Inside a sample tray's sliding arm a 3.5 mm cable harness rolls in a loop, and this part keeps it off the drive pinion and out of a slot in the arm's floor. It mounts on two 6 mm spacers for M3 screws that end 15 mm off the arm's frame; from the rear one's axis the other is 166.9 mm forward, the pinion travels from 52 to 173 mm forward, 14.2 mm off the frame at most and with its top 20.5 mm down, the floor under this part is 27 mm down, and the housing's inner face is 20.8 mm off the frame. A moving clip crosses from 20 to 147 mm forward, down to 9.6 mm below the axis, a 7.2 mm housing boss stands 1 mm back and 11 mm down, the harness is tied 169 mm forward, and an M3 housing screw ends 156 mm forward and 0.5 mm up. The harness comes up behind this part and crosses over it to the clip, up to 160 mm forward and 7 to 10 mm down, and a tab of the frame crosses its plane from 176 mm forward, 11 to 14 mm down; 3,000 a year.

A thin wall between pinion and harness is all that is needed, so this is a flat sheet, laser cut without tooling and tumbled so that no edge chafes the cables.

On its spacers the sheet stands 0.8 mm in front of the pinion. At 1.5 mm thick it leaves 20.8 − 16.5 = 4.3 mm to the housing for the 3.5 mm harness. Steel of that thickness also gives the housing's M3 screw three threads, so no nut is needed behind it.

The long middle strip is 14 mm high. Its lower edge is 0.5 mm above the floor, to close off the slot, and its upper edge is 8 mm above the pinion yet 2.9 mm below the moving clip. Only the ends rise to the spacers, outside the clip's travel. The rear end is cut away round the housing's boss. The front end is notched where the harness crosses, and its upper part stops 1.5 mm short of the frame's tab. Two 3.4 mm holes, 9 mm apart, take the cable tie that holds the harness.

CAD program (build123d, mm):

```python
"""Cable fence. x runs forward, y up and z away from the arm's frame, from z = 0 on the spacers' ends; the rear spacer's axis is at x = -105.45, y = 131.5."""

from build123d import *

SHELL_SCREWS = [(-106.5, 120.5), (50.5, 132), (75, 162.5)]
BLOCK_X = 4.5
BLOCK_L = 39.9
REACH = (-34, 87)
FENCE = [(-102, 105), (-102, 126), (-109, 126), (-109, 135.5), (-96, 135.5), (-96, 119), (57, 119), (57, 128), (46.5, 128), (46.5, 135.5), (69.5, 135.5), (69.5, 114), (74, 114), (74, 105)]
FENCE_T = 1.5
SPACER_D = 6
SPACERS = [(BLOCK_X - side * (BLOCK_L + SPACER_D) / 2 - end, 131.5) for side, end in zip((-1, 1), REACH)]  # they carry the fence, and stop the carriage of the arm's rail, BLOCK_L long, at each end of the travel
FENCE_TIE = (63.5, 119)
FENCE_HOLES = SPACERS + [(FENCE_TIE[0], FENCE_TIE[1] + z) for z in (-4.5, 4.5)]


def outline(points, inset=0, radius=0):
    with BuildSketch() as sketch:
        add(Face(Wire.make_polygon(points)))
        if radius:
            fillet(sketch.vertices(), radius)
        if inset:
            offset(amount=-inset, kind=Kind.INTERSECTION)
    return sketch.face()


with BuildPart() as fence:
    with BuildSketch():
        add(outline(FENCE))
        with Locations(FENCE_HOLES):
            Circle(1.7, mode=Mode.SUBTRACT)
        with Locations(SHELL_SCREWS[1]):
            Circle(1.5, mode=Mode.SUBTRACT)
    extrude(amount=FENCE_T)

result = fence.part
```
